The moving plate of a hand press, between ram and punch. Datum: the ram's axis and the plate's underside; y runs to the rear.

- Above it sits a block, 44 mm square, with four M6 threads on a 28 mm square and an 8 mm dowel on the axis.
- Below, on the axis, goes an exchangeable punch with a 16 mm shank, 24 mm long, and a 25 mm shoulder.
- Two 16 mm guide rods pass through at x ±52, y 35 mm. Their ball bushes, 28 mm outside and 37 mm long, belong in this plate, flush with its underside.
- Load: 980 N through the punch, 2,200 N at worst.
- Room: x ±110, y -45 to 75 mm; the block's underside may lie up to 45 mm above the datum.
- A return spring lifts it, so it should be light.
- 12 a year.

The bushes set the thickness: 37 mm plus a 3 mm ledge that stops them makes 40 mm. In steel that would weigh three times as much for the spring to lift, so I use 6061. The punch's shoulder presses on it with about 2,200 / 263 mm² = 8 MPa, which aluminium bears.

The outline is 190 x 90 mm with 8 mm corner chamfers, set 15 mm to the rear to take in the rods.

Bush seats, punch socket and dowel hole are all made from below in one milling set-up, so punch and rods stay parallel. The seats are 28.03 mm, for retaining compound. The socket is 26 mm deep, so the shank can't touch bottom before the shoulder seats. Four M6 screws are sunk from below. A tapped M6 hole in the front face takes the set screw that holds the punch.

CAD program (FreeCAD, mm):

```python
"""Tool plate."""

import FreeCAD as App
import Part
from FreeCAD import Vector

BACK = Vector(0, 1, 0)
UP = Vector(0, 0, 1)
SIDES = (-1, 1)
CLEAR = {4: 4.5, 5: 5.5, 6: 6.6, 8: 9, 10: 11}
COUNTERBORE = {5: (10, 5.5), 6: (11, 7), 8: (15, 9), 10: (18, 11)}
DOWEL = 8
LEAD_IN = 0.5
ROD_D = 16
ROD_X = 52
ROD_Y = 35
LINEAR_BUSH_D = 28
LINEAR_BUSH_L = 37
LINEAR_BUSH_SEAT = LINEAR_BUSH_D + 0.03  # for retaining compound
RAM_BLOCK_SCREWS = 28
TOOL_PLATE, TOOL_PLATE_Y = (190, 90, 40), 15
PUNCH_SHANK = (16, 24)
PUNCH_SCREW = 15


def grid(dx, dy, x=0, y=0):
    return [(x + i * dx / 2, y + j * dy / 2) for i in SIDES for j in SIDES]


def bore(d, depth, point, way=UP):
    """A cutter that runs from the point into the part along way."""
    return Part.makeCylinder(d / 2, depth, point, way)


def seat(d, depth, point):
    """A fitted bore with a lead-in."""
    lead_in = Part.makeCone(d / 2 + LEAD_IN, d / 2, LEAD_IN, point, UP)
    return [bore(d, depth, point), lead_in]


def counterbored(m, through, point):
    return [bore(CLEAR[m], through, point), bore(*COUNTERBORE[m], point)]


width, depth, t = TOOL_PLATE
x, c = width / 2, 8
front, back = TOOL_PLATE_Y - depth / 2, TOOL_PLATE_Y + depth / 2
outline = Part.makePolygon([
    Vector(-x + c, front, 0),
    Vector(x - c, front, 0),
    Vector(x, front + c, 0),
    Vector(x, back - c, 0),
    Vector(x - c, back, 0),
    Vector(-x + c, back, 0),
    Vector(-x, back - c, 0),
    Vector(-x, front + c, 0),
    Vector(-x + c, front, 0),
])
plate = Part.Face(outline).extrude(UP * t)

cutters = []
for s in SIDES:
    point = Vector(s * ROD_X, ROD_Y, 0)
    cutters += seat(LINEAR_BUSH_SEAT, LINEAR_BUSH_L, point)
    cutters.append(bore(ROD_D + 2, t, point))

cutters += seat(PUNCH_SHANK[0], PUNCH_SHANK[1] + 2, Vector(0, 0, 0))
cutters.append(bore(DOWEL, t, Vector(0, 0, 0)))

for x, y in grid(RAM_BLOCK_SCREWS, RAM_BLOCK_SCREWS):
    cutters += counterbored(6, t, Vector(x, y, 0))

cutters.append(bore(6, depth / 2 - TOOL_PLATE_Y, Vector(0, front, PUNCH_SCREW), BACK))  # tapped M6

for cutter in cutters:
    plate = plate.cut(cutter)

result = plate.removeSplitter()
Part.show(result)
```
